A plotter's hanging pen carriage needs a lower body that holds its pen-lift servo and its weight. 20 a year.

- Datum: the pen's axis in the carriage's paper-side face; y up, z away from the paper.
- Spine: 20 mm wide, z 0 to 5, ending at y -77, with an M3 insert at y -71.
- Servo: case 22.6 x 12 mm, centred at x 0, z 27, shaft up, base at y -56.7. Its tabs rest at y -40.8, with holes 28 mm apart. It arrives with lead and plug attached.
- Lift plate: moves outward from z 38, and reaches down to y -52.
- Weight: 0.31 kg on an M6 stud, at x 0, z 13, below the box.
- Two glides with 3 mm stems at x ±11, y -86, their shoulders at z -1.5.

Everything here is located from the pen, so one printed PETG piece holds it all. The box is 34 mm wide and reaches from y -95 up to the servo's tabs. Its back lies at z -1.5, where the glides seat in reamed holes, and a recess fits it over the spine.

The servo's pocket is open toward the paper. The servo drops in with its lead on, and the plug leaves through an 8 x 4 mm window. Two pilot holes in the upper ledge take the tab screws.

Below, the box is 44 mm deep out from the datum. Above y -53 it steps back to 36 mm, which leaves 2 mm under the lift plate. One long M3 screw, sunk 3.5 mm, ties the box to the spine.

The weight pulls only 3 N. Its stud goes into a heat-set M6 insert, in an 8 mm hole with a small lead-in.

CAD program (CadQuery, mm):

```python
"""Servo box."""

import cadquery as cq

SIDES = (-1, 1)
PRINT_PLAY = 0.3
M3_CLEAR = 3.4
SMALL_PILOT = 1.8
INSERT_HOLE, INSERT_L = {3: 4, 6: 8}, {3: 5, 6: 12.7}  # heat-set inserts
CORE_D = 1
EDGE = 0.6
GLIDE_STEM = 3
GLIDE_STEM_L = 3
TAIL_GLIDES = ((-11, -86), (11, -86))
NIB_PROUD = 1.5
SPINE_W, SPINE_T, SPINE_L = 20, 5, 77
YOKE_Y = (-25, -19)
BOX_W, BOX_TOP, BOX_BOTTOM, BOX_DEPTH, BOX_R, BOX_SCREW_DOWN, BOX_SINK = 34, -53, -95, 44, 10, 71, 3.5
BOX_STEP, LEAD_ROOM_X, LEAD_WINDOW_AT, LEAD_WINDOW = 36, (-15.4, -4.4), (-8.4, -79), (8, 4)
SERVO_W = 12
SERVO_L = 22.6
SERVO_HOLES = 28
SERVO_TAB_Z = 15.9
HORN_TOP = 30.7
SERVO_OUT, SERVO_LEAD_Z, HORN_PLAY = 27, 4, 1
SERVO_UP = YOKE_Y[0] - HORN_PLAY - HORN_TOP
WEIGHT_OUT = 13


def slab(x, y, z):
    """A box between three pairs of bounds."""
    return (
        cq.Workplane("XY")
        .box(x[1] - x[0], y[1] - y[0], z[1] - z[0], centered=False)
        .translate((x[0], y[0], z[0]))
    )


def across(width, middle=0):
    return middle - width / 2, middle + width / 2


ledge, (window_x, window_y) = SERVO_UP + SERVO_TAB_Z, LEAD_WINDOW_AT
pocket = (-NIB_PROUD, SERVO_OUT + SERVO_W / 2 + PRINT_PLAY)

box = (
    slab(across(BOX_W), (BOX_BOTTOM, ledge), (-NIB_PROUD, BOX_DEPTH))
    .edges("|Z and <Y")
    .fillet(BOX_R)
    .faces("|Z")
    .edges()
    .chamfer(EDGE)
    .cut(slab(across(BOX_W), (BOX_TOP, ledge), (BOX_STEP, BOX_DEPTH)))
    .cut(slab(across(SPINE_W + PRINT_PLAY), (-SPINE_L, ledge), (-NIB_PROUD, SPINE_T)))
)

# the 9 g servo drops in from behind with its lead on: pocket and lead's room are open that way, and the window passes the plug
box = (
    box.cut(slab(across(SERVO_L + 2 * PRINT_PLAY), (SERVO_UP - PRINT_PLAY, ledge), pocket))
    .cut(slab(LEAD_ROOM_X, (window_y - LEAD_WINDOW[1] / 2, SERVO_UP + SERVO_LEAD_Z + 2 * CORE_D), pocket))
    .cut(slab(across(LEAD_WINDOW[0], window_x), across(LEAD_WINDOW[1], window_y), (SERVO_OUT, BOX_DEPTH)))
)

servo_pilots = (
    cq.Workplane("XZ", origin=(0, ledge, 0))
    .pushPoints([(s * SERVO_HOLES / 2, SERVO_OUT) for s in SIDES])
    .circle(SMALL_PILOT / 2)
    .extrude(8)
)
box = box.cut(servo_pilots)

box = (
    box.copyWorkplane(cq.Workplane("XY", origin=(0, 0, BOX_DEPTH)))
    .pushPoints([(0, -BOX_SCREW_DOWN)])
    .cboreHole(M3_CLEAR, 6, BOX_SINK)
)

glide_holes = (
    cq.Workplane("XY", origin=(0, 0, -NIB_PROUD))
    .pushPoints(TAIL_GLIDES)
    .circle(GLIDE_STEM / 2)
    .extrude(GLIDE_STEM_L + 1)
)
box = box.cut(glide_holes)

weight_hole = (
    cq.Workplane("XZ", origin=(0, BOX_BOTTOM, WEIGHT_OUT))
    .circle(INSERT_HOLE[6] / 2)
    .extrude(-(INSERT_L[6] + 2))
)
weight_lead_in = cq.Solid.makeCone(
    INSERT_HOLE[6] / 2 + 0.5,
    INSERT_HOLE[6] / 2,
    0.5,
    pnt=cq.Vector(0, BOX_BOTTOM, WEIGHT_OUT),
    dir=cq.Vector(0, 1, 0),
)
box = box.cut(weight_hole).cut(cq.Workplane(obj=weight_lead_in))

result = box
```
